Two optical heads at the rear of a wafer slide look forward for the next wafer. They need shade from the room's lamps, and protection from knocks. Datum: the base's deck, at the middle of its front edge; y runs rearward, z up.

- The base's rear part is 170 mm wide, ends at y 255 and is 12 mm thick, below the deck.
- M3 screws in its edges, at z −6: one on each side at y 220, two in the rear edge at x ±60.5.
- The heads reach z 82.5 at their highest setting. In use their lens mouths lie at about y 215, and their wires reach y 253.
- The view forward stays open, and the slide's arm runs in between the heads as far as y 217.5.
- The loader leaves room to x ±100, y 290 and z 98.
- It must come off without disturbing the heads' setting.
- Wiped with alcohol in a clean room; 120 a year.

Shade is needed above, beside and behind the heads, while the front stays open. One blank of 1.2 mm 5052 sheet gives all of it with three folds: a roof, two sides and a back. It is laser-cut, bent and clear anodised.

The roof's underside lies at z 83.3, 0.8 mm above the heads at their highest. Its front edge is at y 207, so it overhangs the lens mouths by about 8 mm. The back stands at the base's rear edge, 2 mm behind the wires.

Sides and back reach down over the full thickness of the base. Open slots in them, 4 mm wide, drop over the screws. The screws need only be loosened, and the hood lifts straight up, away from the heads. It must rise about 95 mm to clear them, and the loader leaves only 13.5 mm above the roof, so the slide is taken out of the loader first. The slots' ends rest on the screws' shanks, which sets the roof's height without measuring.

At the rear corners the back covers the ends of the sides with a 0.2 mm gap, and its fold is mitred to cover the rounds of theirs, so they need no weld.

CAD program (build123d, mm):

```python
"""Hood. Roof, two sides and a back. Origin: on the deck, under the middle of the roof's front edge."""

import math
from build123d import *

BASE_L = 255
BASE_T = 12
WING_W = 170
CORNER_GAP, MITRE_STEPS = 0.2, 4
HOOD_Y, HOOD_TOP, HOOD_T = 207, 84.5, 1.2
HOOD_SIDE_SCREW_Y, HOOD_REAR_SCREW_X, HOOD_SCREW_Z = 220, 60.5, -6
HOOD_NOTCH, HOOD_NOTCH_L = 4, BASE_T + HOOD_SCREW_Z + 3 / 2  # the slots' ends rest on the M3 screws
SIDES = (-1, 1)


def patch(u, v, radius=0, mode=Mode.ADD):
    """A rectangle between the limits u and v."""
    with Locations((sum(u) / 2, sum(v) / 2)):
        if radius:
            RectangleRounded(abs(u[1] - u[0]), abs(v[1] - v[0]), radius, mode=mode)
        else:
            Rectangle(abs(u[1] - u[0]), abs(v[1] - v[0]), mode=mode)


def slab(x, y, z, mode=Mode.ADD):
    """A box between the limits x, y and z."""
    with Locations((sum(x) / 2, sum(y) / 2, sum(z) / 2)):
        Box(abs(x[1] - x[0]), abs(y[1] - y[0]), abs(z[1] - z[0]), mode=mode)


def span(width, middle=0):
    return middle - width / 2, middle + width / 2


def bend(centre, first, second, length, t):
    """A square bend of inside radius t about a line through centre, between two outward directions."""
    with BuildSketch(Plane(centre, x_dir=first, z_dir=Vector(first).cross(Vector(second)))) as section:
        Circle(2 * t)
        Circle(t, mode=Mode.SUBTRACT)
        Rectangle(2 * t, 2 * t, align=Align.MIN, mode=Mode.INTERSECT)
    extrude(section.sketch, amount=length / 2, both=True)


def mitre(t):
    """How far a bend runs on past the top to cover the round of its neighbour, at even steps down to its flange."""
    return [(2 * t + CORNER_GAP) * math.sin(k / MITRE_STEPS * math.pi / 2) - CORNER_GAP for k in range(MITRE_STEPS + 1)]


def mitred_bend(centre, out, length, t):
    """A bend along x, from a level top of that length down toward out, with both ends mitred."""
    sections, along = [], Vector(1, 0, 0)
    for k, run in enumerate(mitre(t)):
        angle = k / MITRE_STEPS * math.pi / 2
        radial = Vector(out) * math.sin(angle) + Vector(0, 0, math.cos(angle))
        with BuildSketch(Plane(centre, x_dir=along, z_dir=along.cross(radial))) as section:
            patch(span(length + 2 * run), (t / 2, 3 * t))
        sections.append(section.sketch)
    with BuildPart() as fold:
        bend(centre, out, (0, 0, 1), 2 * length, t)
        loft(sections, mode=Mode.INTERSECT)
    return fold.part


t, half, depth = HOOD_T, WING_W / 2, BASE_L - HOOD_Y
fold = HOOD_TOP - 2 * t
with BuildPart() as hood:
    slab(span(WING_W - 2 * t), (0, depth - t), (HOOD_TOP - t, HOOD_TOP))
    for s in SIDES:
        bend((s * (half - t), (depth - t) / 2, fold), (s, 0, 0), (0, 0, 1), depth - t, t)
        slab((s * half, s * (half + t)), (0, depth - CORNER_GAP), (-BASE_T, fold))
    add(mitred_bend((0, depth - t, fold), (0, 1, 0), WING_W - 2 * t, t))
    slab(span(WING_W + 2 * t), (depth, depth + t), (-BASE_T, fold))
    with BuildSketch(Plane.YZ):  # open slots that drop over the screws
        with Locations((HOOD_SIDE_SCREW_Y - HOOD_Y, -BASE_T)):
            SlotOverall(2 * HOOD_NOTCH_L, HOOD_NOTCH, rotation=90)
    extrude(amount=WING_W, both=True, mode=Mode.SUBTRACT)
    with BuildSketch(Plane.XZ.offset(-depth)):
        with Locations([(s * HOOD_REAR_SCREW_X, -BASE_T) for s in SIDES]):
            SlotOverall(2 * HOOD_NOTCH_L, HOOD_NOTCH, rotation=90)
    extrude(amount=-t, mode=Mode.SUBTRACT)

result = hood.part
```
